The levels of a round robot are flat plates, held 117 mm apart by fifteen identical supports: eight in the lower storey and seven in the upper. A ring of sensors on top must sit level, so all of them need the same length.

At each end the plate, 4.76 or 3.04 mm thick, has a 4.5 mm hole for an M4 × 12 screw, with its centre at least 8 mm from the plate's edge. People will grab the top: allow for a side push of 100 N shared by the seven upper ones, and for the whole 18 kg hanging from a single one. It's an indoor machine and students take it apart often. With ten robots a year, that makes 150.

At 150 a year the post should need little work, so I start from 9.5 mm (3/8 inch) 6061 bar and leave the outside unmachined. Only the ends are faced, chamfered 0.4 mm, drilled and tapped. Facing to 117 mm sets the level of the plates.

Its radius of 4.8 mm leaves at least 3.2 mm to the plate's edge. Under the side push each upper post bends in an S: 100 N × 117 mm / 2 / 7 is 0.84 N m. The threaded end has about 82 mm³, so the stress is only 10 MPa.

Both threads are 10 mm deep, in holes drilled to 13 mm. Through the thin plate an M4 × 12 screw reaches 9 mm in and doesn't bottom; through the thick one it still holds 7.2 mm. That is ample for 177 N and for repeated dismantling.

CAD program (build123d, mm):

```python
"""Post."""

from build123d import *

POST_D, POST_L, POST_THREAD = 9.525, 117, 10
FOOT = (Align.CENTER, Align.CENTER, Align.MIN)
UP = (0, 0, 1)
DOWN = (0, 0, -1)


def on(point, normal=UP):
    """A place whose z axis stands on a face."""
    return Plane(origin=point, z_dir=normal).location


def outline(points):
    with BuildSketch() as sketch:
        with BuildLine():
            Polyline(*points, close=True)
        make_face()
    return sketch.sketch


def turned(*points):
    """A round solid from its half section, in (radius, z)."""
    with BuildPart() as piece:
        with BuildSketch(Plane.XZ):
            add(outline(points))
        revolve(axis=Axis.Z)
    return piece.part


def drill(places, diameter, depth, tip=False):
    """Holes into the piece that is being built, each down the z axis of its place."""
    point = [(0, -depth - 0.3 * diameter)] if tip else [(0, -depth)]
    with Locations(*places):
        add(turned((0, 0), (diameter / 2, 0), (diameter / 2, -depth), *point), mode=Mode.SUBTRACT)


ends = [on((0, 0, POST_L)), on((0, 0, 0), DOWN)]
with BuildPart() as piece:
    Cylinder(POST_D / 2, POST_L, align=FOOT)
    chamfer(piece.edges().filter_by(GeomType.CIRCLE), 0.4)
    drill(ends, 4, POST_THREAD)
    drill(ends, 3.3, POST_THREAD + 3, tip=True)

result = piece.part
```
